On top of a delivery vehicle's nose a lidar unit of about 2.5 kg stands on four threaded posts, and this part is their footing. It sits directly under a plastic cowl, on the upper ends of two steel tubes 25 mm square whose middles are 36 mm either side of the lidar's axis. The posts stand on a circle of 128 mm, at 45° to the line through the tubes, and end in M5 studs 8 mm long. A bundle of five thin cables comes down along the axis. Inside the cowl there is a clear circle of 150 mm. The vehicle shakes on rough streets, and the lidar must keep its aim. We build 300 vehicles a year.

The lidar's aim depends on this footing, so the posts stand on steel and not on the plastic cowl. A flat disc of S235 does it: it welds straight onto the two tubes and can be laser-cut without a tool.

It is 5 mm thick, so the tapped holes grip the M5 studs over one full diameter and no nuts are needed where no hand reaches. With 146 mm across, 6.5 mm of metal stays outside each thread, and the disc still fits the cowl.

The cables pass through a 36 mm hole in the middle. Its edge stays 5.5 mm from the tubes, which leaves room for the welds.

CAD program (CadQuery, mm):

```python
"""Mast plate."""

import math
import cadquery as cq

RISER_D = 160
MAST_PLATE_D = 146
MAST_PLATE_T = 5


def polar(radius, angle):
    return radius * math.cos(math.radians(angle)), radius * math.sin(math.radians(angle))


def riser_screws():
    return [polar(RISER_D / 2 - 16, a) for a in (45, 135, 225, 315)]


holes = [(riser_screws(), 5), ([(0, 0)], 36)]

plate = cq.Workplane("XY").circle(MAST_PLATE_D / 2).extrude(MAST_PLATE_T)
for points, d in holes:
    plate = plate.cut(
        cq.Workplane("XY").pushPoints(points).circle(d / 2).extrude(MAST_PLATE_T)
    )

result = plate
```
